- Rear right corner upright of a robot's ball cage; one a year.
- Datum: heights from the floor. Its side faces lie 242.3 mm (inboard) and 267.7 mm (outboard) from the robot's centre.
- Outboard: a side plate and the track's end block, held by M6 bolts at 30 and 106 mm.
- Inboard: a sloping rail and a rim bar, M6 at 432.5 and 852 mm.
- Each bolt runs in an 11 mm sleeve, 23.8 mm long, pushed in from inboard.
- Six 6.35 mm rungs enter the inboard face by 5 mm, at 502 to 907 mm, pitch 81, and stay there for good. So does a 25.4 mm cross tube that butts on this face at 62 mm.
- Rear face: a plastic guard up to 1,193 mm, on 4.8 mm blind rivets at 805, 985 and 1,165 mm.
- Load: 88 N rearward at 650 mm, from balls in a hard stop.
- Floor clearance at least 10 mm. Low mass.

Bolts, rivets and welds all meet this post, so it needs flat faces and a hollow inside: 25.4 mm square tube in weldable 6061-T6, with 1.6 mm walls. Ignoring the help of rail and rim bar, the balls bend it above the 106 mm bolt by 88 x 544 = 47,900 N mm. On a section modulus of 1,137 mm³ that is 42 MPa.

The holes differ from wall to wall. At each bolt the inboard wall has 11.1 mm for the sleeve and the outboard wall only 6.6 mm, so the sleeve stops on it and takes the clamping force. The rungs have 6.5 mm holes in the inboard wall alone, and the rivets 4.9 mm holes in the rear wall alone.

The tube is sawn to run from 15 to 1,193 mm, level with the guard's top, and drilled in a jig, which keeps its holes in line with the opposite post.

The part in OpenSCAD (millimetres):

```openscad
// Right rear post. z is the height from the floor; x and y start on the tube's axis, +x to the rear and +y outboard.

$fn = 96;
eps = 0.01;

// directions, as angles about the tube's axis
AFT = 0;
OUTBOARD = 90;
INBOARD = -90;

TUBE = 25.4;
WALL = 1.6;
ROD_HOLE = 6.5;
M6_CLEAR = 6.6;
RIVET_HOLE = 4.9;
MIDDLE_X = -148;
REAR_X = 441;
POST_FOOT = 15;
REAR_TOP = 1193;
REAR_FOOT_BOLT_Z = 30;
HEAD_BOLT_Z = 106;
SLEEVE_HOLE = 11.1;
SLOPE = 29;
RIM_Z = 852;
REAR_RUNG_TOP = 907;
REAR_RUNG_PITCH = 81;
REAR_RUNGS = 6;
GUARD_RIVET_Z = [805, 985, 1165];

REAR_RUNG_Z = [for (k = [0 : REAR_RUNGS - 1]) REAR_RUNG_TOP - REAR_RUNG_PITCH * k];
RAIL_SPAN = (REAR_X - MIDDLE_X) / cos(SLOPE);
RAIL_BOLT_Z = HEAD_BOLT_Z + RAIL_SPAN * sin(SLOPE);
REAR_BOLTS = [REAR_FOOT_BOLT_Z, HEAD_BOLT_Z, RAIL_BOLT_Z, RIM_Z];

// Holes through the one wall that faces that way.
module in_wall(heights, d, way) {
    for (z = heights)
        rotate([0, 0, way])
            translate([TUBE / 2 - WALL - 2, 0, z])
                rotate([0, 90, 0])
                    cylinder(d = d, h = WALL + 2 + eps);
}

// Bolt holes through a post; the sleeve enters by the inboard wall.
module sleeved(heights) {
    in_wall(heights, SLEEVE_HOLE, INBOARD);
    in_wall(heights, M6_CLEAR, OUTBOARD);
}

module square_tube(z0, z1, size = TUBE) {
    translate([0, 0, z0])
        linear_extrude(height = z1 - z0)
            difference() {
                square(size, center = true);
                square(size - 2 * WALL, center = true);
            }
}

difference() {
    square_tube(POST_FOOT, REAR_TOP);
    sleeved(REAR_BOLTS);
    in_wall(REAR_RUNG_Z, ROD_HOLE, INBOARD);
    in_wall(GUARD_RIVET_Z, RIVET_HOLE, AFT);
}
```
